This part joins a torch's height-adjusting slide to the side of an air lift on a welding machine, and moves with the lift. Taking the height slide's centre line as datum, the lift's flat face is 57 mm to the right and offers two M6 screws 50 mm apart in height, 12.5 mm behind the slide's mounting plane, while the height slide's base, 50 mm wide and 120 mm long, lies on the front with two M5 screws 90 mm apart on that line; a 62 mm hand knob turns above it and needs finger room beside the lift. The torch and slides weigh about 100 N, and a 300 N knock can act up to 305 mm below the part's middle; the yearly need is 60.

The job is to hold two faces at a right angle and a set distance apart, on a part that is lifted every cycle. I mill a solid block from 6061-T6 flat bar, 80 x 25 x 120 mm.

The block reaches 57 mm to the right of the slide's line, which leaves 57 − 31 = 26 mm between the knob's rim and the lift for fingers. To the left it runs on 23 mm, so it backs almost the whole width of the base. Its 120 mm height supports the base from end to end.

Both pairs of threads are 13 mm deep, more than two diameters, as aluminium needs. They enter from different faces and do not meet: the M6 holes stop 41 mm from the slide's line.

The knock gives 300 × 0.305 = 92 N m. Across two screws 50 mm apart that is 1.8 kN of shear each, or 2 kN with a share of the knock itself, within what an M6 screw bears.

The part in CadQuery (millimetres):

```python
"""Trim block."""

import cadquery as cq

PITCH = {3: 0.5, 4: 0.7, 5: 0.8, 6: 1, 8: 1.25, 10: 1.5, 12: 1.75, 16: 2, 20: 2.5, 24: 3}
CORE = {3: 2.5, 4: 3.3, 5: 4.2, 6: 5, 8: 6.8, 10: 8.5, 12: 10.2, 16: 14, 20: 17.5, 24: 21}
MINI_15 = dict(w=15, h=10, waist=12.6, pitch=40, hole=3.5, head=6, sink=4.5, top=16, gap=4, wide=32, long=42, steel=27, bolts=(20, 25), m=3, deep=4)
CARRIAGE_X = 1022
CHEEK_T = 12
LIFT_X = CARRIAGE_X - CHEEK_T
SLIDE_T = 10
SLIDE_X = -MINI_15["top"] - SLIDE_T
TRIM_L = 120
TRIM_BOLTS = 90
TRIM_X = 952
TRIM_OFFSET = 25  # of the height slide, which leaves 26 mm for fingers between its knob and the lift slide
TRIM_BLOCK, TRIM_BLOCK_BOLTS = (80, 25), 50


def both(size):
    return -size / 2, size / 2


def tapped(body, m, depth, spots, plane):
    """Blind threads, drilled three pitches deeper."""
    return (
        body.copyWorkplane(plane)
        .pushPoints(spots)
        .hole(m, depth)
        .pushPoints(spots)
        .hole(CORE[m], depth + 3 * PITCH[m])
    )


def make_trim_block():
    wide, deep = TRIM_BLOCK
    right = LIFT_X + SLIDE_X - TRIM_X + TRIM_OFFSET
    bar = (
        cq.Workplane("XY")
        .box(wide, deep, TRIM_L, centered=(False, False, True))
        .translate((right - wide, 0, 0))
    )
    bar = tapped(bar, 5, 13, [(0, z) for z in both(TRIM_BOLTS)], cq.Workplane("XZ"))
    side = cq.Workplane("YZ", origin=(right, 0, 0))
    return tapped(bar, 6, 13, [(deep / 2, z) for z in both(TRIM_BLOCK_BOLTS)], side)


result = make_trim_block()
```
